- Purpose: extend the threaded end of a servo motor's shaft, so that a pinion or drive hub can be pulled onto the shaft and held there.
- Datum: the end face of the 10 mm shaft. An M5 stud stands 6 mm out of it.
- The hub has a 10 mm bore that goes over shaft and part. The bore's floor must come to rest exactly 18 mm from the datum; nothing else locates the hub axially.
- From beyond that floor an M4 screw reaches 6 to 7 mm into the part.
- The part is tightened on the stud before the hub goes on.
- A key carries the torque. This part takes only the clamping force, at up to 5,000 rpm.
- Clean, greased surroundings.
- Two per robot, 3,000 a year.

This is a spacer, a nut and a stop in one piece. Its length places the hub, so the ends are what matter: I saw it from hexagon bar and grind it to 18 mm.

Hexagon bar of 8 mm across flats measures 9.2 mm over its corners. It passes the 10 mm bore with about 0.4 mm on each side and still gives a spanner something to hold. Round bar would need flats milled on.

One end has 7 mm of M5 thread for the 6 mm stud, so the nut seats on the shaft's face before the thread runs out. The other has 9 mm of M4, more than the screw's 7 mm. The two holes meet in the middle.

C45 is strong enough for the screw's pull and taps well. Tumbling takes off the burrs and blackening protects it in store.

The model, in CadQuery:

```python
"""Draw nut."""

import math
import cadquery as cq

PITCH = {3: 0.5, 4: 0.7, 5: 0.8, 6: 1, 8: 1.25, 10: 1.5, 12: 1.75}
STUD = 5
NUT_FLATS, NUT_LENGTH = 8, 18  # its draw nut

stud_thread = cq.Workplane("XY").circle(STUD / 2).extrude(7)
stud_drill = cq.Workplane("XY").circle((STUD - PITCH[STUD]) / 2).extrude(9)
top_thread = cq.Workplane("XY", origin=(0, 0, NUT_LENGTH)).circle(4 / 2).extrude(-9)

nut = (
    cq.Workplane("XY")
    .polygon(6, NUT_FLATS / math.cos(math.radians(30)))
    .extrude(NUT_LENGTH)
    .cut(stud_thread)
    .cut(stud_drill)
    .cut(top_thread)
)

result = nut
```
